- Stands at each end of a moving table's guideway. It carries the end of a cover and stops the table if it overruns.
- Datum: deck surface, z = 0; x from the guideway's middle; y from the fixing threads toward the table.
- Below: M4 threads in the frame at x = ±30, y = 0, under a 1.2 mm deck.
- Above: the cover's underside at z = 18.1, fixed by the same screws.
- Two kerbs along the guideway, 138 over their outsides, end at y = 8; the gap between them must be closed here.
- The table's saddle has an 8 mm thick edge, z = 1.3 to 9.3. At the end of travel it stands at y = 36.
- Two urethane buffers, 12 diameter × 25 long on 6 mm M4 studs, at x = ±22. They must first touch 3 mm past the end of travel.
- Impact 5.4 J, taken over 11 mm: about 490 N on average. 600 a year.

It has to be a solid stop as well as a support, so I mill a plain bar from 6061 and leave it bare: 138 × 16 × 18.1 mm. A folded sheet would give the buffer studs no depth of thread.

Its 138 mm width matches the kerbs, so the bar closes the end of their channel. The height is simply the gap between deck and cover.

The 16 mm depth puts the front face 8 mm from the screws. With a 25 mm buffer, that leaves the 3 mm asked for before contact.

The buffers' threads are 7.3 mm above the deck. There a 12 mm buffer starts level with the saddle's underside and meets the full 8 mm of its edge. The threads are 8 mm deep for 6 mm studs, and 3.7 mm of metal stays between each one and the nearest screw hole.

Long M4 screws pass through cover, bar and deck into the frame, so one pair holds everything.

CAD program (build123d, mm):

```python
"""Cover spacer."""

from build123d import *

def both(half, middle=0):
    return (middle - half, middle + half)


def grid(across, along):
    return [(a, b) for a in across for b in along]


COVER_T = 1.21
PITCH = {3: 0.5, 4: 0.7, 5: 0.8, 6: 1.0, 8: 1.25, 10: 1.5}
CLEAR = {3: 3.4, 4: 4.5, 5: 5.5, 6: 6.6, 8: 9.0, 10: 11.0}
BED_W = 130
BLOCK_H = 28
BUFFER_Z = BLOCK_H + 6
COVER_Z = 46
FRAME_Z = (26.5, 158.5)
DECK_Z = FRAME_Z[1] + COVER_T
CROSS_T = 16
Y_BED_Z = 133
BEARER_W = 8
KERB = (3, 5)
BEARER_X = BED_W / 2 + 1 + BEARER_W / 2  # no screw passes between bearer and bed
KERB_W = 2 * (BEARER_X - BEARER_W / 2 + KERB[0])  # over both kerbs
SPACER_SCREWS = both(30)
Y_BUFFERS = both(22)  # the loaded table meets a pair of buffers at each end
WAYS = {"+x": (1, 0, 0), "-x": (-1, 0, 0), "+y": (0, 1, 0), "-y": (0, -1, 0), "+z": (0, 0, 1), "-z": (0, 0, -1)}
ADD, CUT = Mode.ADD, Mode.SUBTRACT
ORIGIN = [(0, 0)]


def on(way, level, points=ORIGIN):
    """Places on the face at that level which looks that way; a point gives the other two coordinates, in the order x, y, z."""
    k = "xyz".index(way[1])
    return [Plane((*p[:k], level, *p[k:]), x_dir=(0, 1, 0) if k == 0 else (1, 0, 0), z_dir=WAYS[way]).location for p in points]


def block(x, y, z, mode=ADD):
    with Locations((sum(x) / 2, sum(y) / 2, sum(z) / 2)):
        Box(abs(x[1] - x[0]), abs(y[1] - y[0]), abs(z[1] - z[0]), mode=mode)


def drill(places, d, depth):
    with Locations(*places):
        Cylinder(d / 2, depth, align=(Align.CENTER, Align.CENTER, Align.MAX), mode=CUT)


def tap(places, m, depth):
    """A blind thread, drilled three pitches deeper."""
    drill(places, m, depth)
    drill(places, round(m - PITCH[m] + 0.01, 1), depth + 3 * PITCH[m])


COVER_SPACER_H = Y_BED_Z + COVER_Z - COVER_T - DECK_Z
Y_BUFFER_AT = grid(Y_BUFFERS, (Y_BED_Z + BUFFER_Z - DECK_Z,))

with BuildPart() as bar:
    block(both(KERB_W / 2), both(CROSS_T / 2), (0, COVER_SPACER_H))
    drill(on("-z", 0, grid(SPACER_SCREWS, (0,))), CLEAR[4], COVER_SPACER_H)
    tap(on("+y", CROSS_T / 2, Y_BUFFER_AT), 4, 8)

result = bar.part
```
